The couch top is driven lengthwise by a pinion on the carriage below it. Design the toothed bar under the top's frame. Six a year.

Datum: pinion axis with the top at home, and the frame's flat underside. The pinion has 20 teeth, module 2, 20° pressure angle; its teeth lie 2 to 18 mm below that underside. The top travels 820 toward its foot end and 180 toward its head end. The frame is 10 mm steel and can be tapped M5 anywhere along the bar.

The bar runs through a channel in the housing, from 16.5 to 39.5 beside the pinion axis and 21.5 deep under the frame. It lies to the right of the pinion, looking toward the head end. Toward the foot the housing ends 311 from the pinion axis; there a 5 mm cap on the bar's end closes the channel flush with the top at home. Toward the head the frame ends at 975. Patients and staff can reach its underside when the top is out, so nothing may catch a finger. Drive force is 450 N at most. Dry indoor use.

The channel is 23 wide and 21.5 deep, so a 20 mm square bar fits with 1.5 mm to spare on each side and underneath. I use bright C45, sawn to 1,280, with module 2 teeth milled along one side. The pitch line lies 20 from the pinion's axis.

The bar reaches 306 past the home point one way and 974 the other, so at the ends of travel 126 and 154 mm of teeth remain. The load is light: 450/(16 x 2 x 0.48) = 29 MPa at a tooth's root.

Eight M5 screws at 160 mm pitch hold it from below, countersunk flush so that no finger catches. Their line is 11 behind the pitch line. There the 11.2 mm heads leave 2.9 mm to the tooth roots and 1.4 mm to the back. M5 x 30 screws fill the frame's 10 mm of thread.

CAD program (FreeCAD, mm):

```python
"""Long rack. Its screws lie flush, so that nothing on its underside catches a finger.

x counts from the pinion's axis with the top at home, toward the head end. y = 0 is the pitch line, 20 from that axis,
and +y points to the pinion. z points up, and the frame's underside lies on z = 10.
"""

import FreeCAD as App
import Part
from FreeCAD import Vector
from math import ceil, floor, pi, radians, tan

CLEAR = {3: 3.4, 4: 4.5, 5: 5.5, 6: 6.6, 8: 9, 10: 11, 12: 13.5, 16: 17.5, 20: 22, 24: 25}
SUNK_HEAD = 2.24
BACKLASH = 0.06
SLIDE_PINION_MODULE = 2
HOUSING = (480, 776)
HOUSING_Y = -998
LONG_RAIL_L = 1280
LONG_PINION = (40, -1075)
RAIL_CAP = (20, 20, 5)  # the cap on the bar's end, 5 thick, flush with the housing's end with the top at home
LONG_RAIL_FOOT = HOUSING_Y - HOUSING[1] // 2 + RAIL_CAP[2]
RACK = 20
RACK_HOLE = -11
RACK_SCREW_PITCH = 160
LONG_RACK = (LONG_RAIL_FOOT - LONG_PINION[1], LONG_RAIL_FOOT + LONG_RAIL_L - LONG_PINION[1])  # where the bar starts and ends, from the pinion's axis


def both_sides(outline):
    """The right half of an outline, followed by its mirror image."""
    return [*outline, *[(-x, y) for x, y in reversed(outline)]]


def countersunk(d, depth, places):
    """Screw holes that start at each of the places, head first, and go up."""
    rim, hole = SUNK_HEAD * d / 2, CLEAR[d] / 2
    sink = rim - hole
    head = Part.makeCone(rim, hole, sink)
    shank = Part.makeCylinder(hole, depth - sink, Vector(0, 0, sink))
    tool = head.fuse(shank)
    return [tool.translated(place) for place in places]


def rack_holes(start, end):
    count = (end - start - 40) // RACK_SCREW_PITCH + 1
    return [((start + end) / 2 + (k - (count - 1) / 2) * RACK_SCREW_PITCH, RACK_HOLE) for k in range(count)]


def rack(start, end):
    """Teeth toward +y, the pitch line on y = 0 and a gap on x = 0."""
    m = SLIDE_PINION_MODULE
    half, lean = (pi / 2 + BACKLASH) * m / 2, tan(radians(20))
    gap = both_sides([(-half - m * lean, m), (1.25 * m * lean - half, -1.25 * m)])
    teeth = [(k * pi * m + x, y) for k in range(floor(start / pi / m), ceil(end / pi / m) + 1) for x, y in gap]
    outline = [(teeth[0][0], m - RACK), (teeth[-1][0], m - RACK), *teeth[::-1]]
    points = [Vector(x, y, -RACK / 2) for x, y in outline]
    bar = Part.Face(Part.makePolygon([*points, points[0]])).extrude(Vector(0, 0, RACK))
    return bar.common(Part.makeBox(end - start, 2 * RACK, 2 * RACK, Vector(start, -RACK, -RACK)))


bar = rack(*LONG_RACK)
bar = bar.cut(countersunk(5, RACK, [Vector(x, y, -RACK / 2) for x, y in rack_holes(*LONG_RACK)]))

result = bar
Part.show(result)
```
